The plunger carries a suction cup at the end of a robot arm, and the air passes through it. Heights are from the cup's lip, with the lift at its top.

The silicone cup takes a stem from 4 to 7.5, in a 2.2 mm hole. Two fixed acetal bushes with 4.2 mm bores guide the plunger at 9 to 12 and 21 to 24; their holder ends at 24.5. The lift's eye, 4.2 mm bore, sits at 62.6 to 70.6 and moves down 25 mm. Below the eye a spring, 4.7 mm inside and 12 mm long as fitted, must push the plunger down, yet let it yield 3 mm. A silicone hose, 3 x 2 mm, fits on top and must bend under a roof at 90.

Force is 15 N at most, vacuum 50 kPa. The plunger must slide dry and not tarnish. One per robot, 10,000 a year.

Bushes and eye call for a 4 mm rod with a hole through it. Brass turns quickly and cleanly, and 5 µm of nickel keeps it from tarnishing. The bore is 1.6 mm.

Two grooves of 3.2 mm take E-clips. The upper one, at 70.6, rests on the eye, so the lift pulls the plunger up. The lower one, at 50, carries the spring, through which the lift pushes down. At the bottom of the stroke that clip stands at 25, still 0.5 mm above the bush holder. The wall under the grooves is 0.8 mm.

Both ends have the same barb, 3.5 mm long: a 2.8 mm ridge and a 2.3 mm neck. It holds cup and hose without clamps, and the full 4 mm behind it is the shoulder the cup seats on. The neck's wall is only 0.35 mm, but its section is 2.1 mm², so even the full 15 N would load it with just 7 MPa, which brass bears easily. The top ends at 77.5, which leaves 12.5 mm for the hose to bend.

CAD program (CadQuery, mm):

```python
"""Plunger. Here z counts from the table, and the cup's lip is at z = 33."""

import cadquery as cq

STROKE = 25
PLUNGER_D, PLUNGER_BORE, PLUNGER_Z0, PLUNGER_Z1 = 4, 1.6, 37, 110.5
BARB_D, BARB_NECK_D, BARB_L = 2.8, 2.3, 3.5  # for silicone hose 3 x 2
GUIDE_TOP = 57.5
CLIP_GROOVE_D = 3.2
CLIP_T = 0.6
SPRING_L = 12
EYE_H = 8
LOW_CLIP_Z = GUIDE_TOP + STROKE + 0.5
EYE_Z = LOW_CLIP_Z + CLIP_T + SPRING_L


def turned(profile):
    """Revolves a profile of (diameter, z) about the upright through the origin."""
    return (
        cq.Workplane("XZ")
        .polyline([(d / 2, z) for d, z in profile])
        .close()
        .revolve(360, (0, 0), (0, 1))
    )


def barb(end, inward):
    """From the plunger's end: a cone, its ridge, the neck behind it and the shoulder."""
    return [(d, end + inward * z) for d, z in ((BARB_NECK_D - 0.2, 0), (BARB_D, 1.8), (BARB_D, 2), (BARB_NECK_D, 2), (BARB_NECK_D, BARB_L), (PLUNGER_D, BARB_L))]


HIGH_CLIP_Z = EYE_Z + EYE_H
PLUNGER_PROFILE = [(PLUNGER_BORE, PLUNGER_Z0), *barb(PLUNGER_Z0, 1),
                   *[corner for z in (LOW_CLIP_Z - 0.05, HIGH_CLIP_Z) for corner in ((PLUNGER_D, z), (CLIP_GROOVE_D, z), (CLIP_GROOVE_D, z + CLIP_T + 0.05), (PLUNGER_D, z + CLIP_T + 0.05))],
                   *barb(PLUNGER_Z1, -1)[::-1], (PLUNGER_BORE, PLUNGER_Z1)]

result = turned(PLUNGER_PROFILE)
```
